Two small wheels of a toy share this axle: one is driven by it, the other must turn freely on it. Taking y from the middle between the wheels, an acetal crown gear with a 1.95 mm bore sits from −10.45 to −3.15, and the driven wheel, of ABS, has a blind 1.97 mm hole from −10.45 to −14.7; both must turn with the axle, at up to 79 N mm when the motor stalls. The free wheel has a 2.3 mm bore from 10.45 to 15.75, flared to about 2.7 at its mouths, and must not come off. Beside it the axle runs in a 2.2 mm slot of a plastic rib, from 8.6 to 10.4. A child leaning on the toy puts 15 N on each wheel, at y ±13.5. Speed is about 310 rpm, indoors, and 200,000 are needed a year, cheaply.

The bores call for a 2 mm pin. At the free wheel, 15 N acts 4 mm from the middle of the rib, so the bending moment is 60 N mm. On a 2 mm section that gives 76 MPa, which is modest for steel but a lot for a plastic pin.

The pin is headed from C10C wire, knurled by rolling and nickelled. At 200,000 a year this wastes no metal and costs less than turning.

The head, 3.6 mm across and 0.8 thick, keeps the free wheel on. It is wider than the flared mouth of the bore and leaves 0.15 mm of play beside it. The length under the head is 30.6 mm, so that the tip bottoms in the driven wheel and sets that play without a gauge.

The gear holds by a press fit of 0.05 mm. The driven wheel's 0.03 mm is too little on a smooth pin: it holds about 90 N mm when new, but ABS creeps and leaves 45 or less, against the 79 of a stalled motor. So the pin has a straight knurl of 30 ridges, rolled to 2.05 mm across its crests. The ridges stand 0.025 mm proud and bite along 3.4 mm of the wheel's hole, behind its flared mouth: 30 × 0.025 × 3.4 = 2.55 mm² of flank. At a radius of 1 mm and the 40 MPa or so that ABS bears, they hold about 100 N mm without counting friction. The knurl runs from 0.5 to 11 mm from the tip, so that it grips wheel and gear alike: the gear is pressed on over the wheel's length of it, and stays on the ridges that have cut its bore. The free wheel's bore passes over them with 0.25 mm to spare. A 0.25 mm chamfer on the tip leads into both holes.

The part in CadQuery (millimetres):

```python
"""Axle. z runs along it from its tip, which lies at y = -14.7 in the toy, toward its head."""

import cadquery as cq

PIN_D, PIN_HEAD_D = 2.0, 3.6  # steel shafts
AXLE_TIP_Y = -14.7
AXLE_HEAD_Y = 15.9
AXLE_L = AXLE_HEAD_Y - AXLE_TIP_Y
KNURL_D, KNURL_RIDGES = 2.05, 30  # straight knurl, across its crests
KNURL_Z = (0.5, 11)  # its ends, under the driven wheel and the crown gear


def pin_profile(length, head=0.0):
    """A steel pin from its tip up, with or without a head."""
    r = PIN_D / 2
    top = [(r, length), (head / 2 - 0.2, length), (head / 2, length + 0.2), (head / 2, length + 0.6), (head / 2 - 0.2, length + 0.8),
           (0, length + 0.8)] if head else [(r, length - 0.25), (r - 0.25, length), (0, length)]
    return [(0, 0), (r - 0.25, 0), (r, 0.25), *top]


points = pin_profile(AXLE_L, PIN_HEAD_D)

pin = cq.Workplane("XZ").polyline(points).close().revolve(360, (0, 0, 0), (0, 1, 0))

knurl = (
    cq.Workplane("XY")
    .workplane(offset=KNURL_Z[0])
    .polarArray(KNURL_D / 2 - 0.05, 0, 360, KNURL_RIDGES)  # sharp ridges, rooted in the pin
    .polygon(4, 0.1)
    .extrude(KNURL_Z[1] - KNURL_Z[0])
)

result = pin.union(knurl)
```
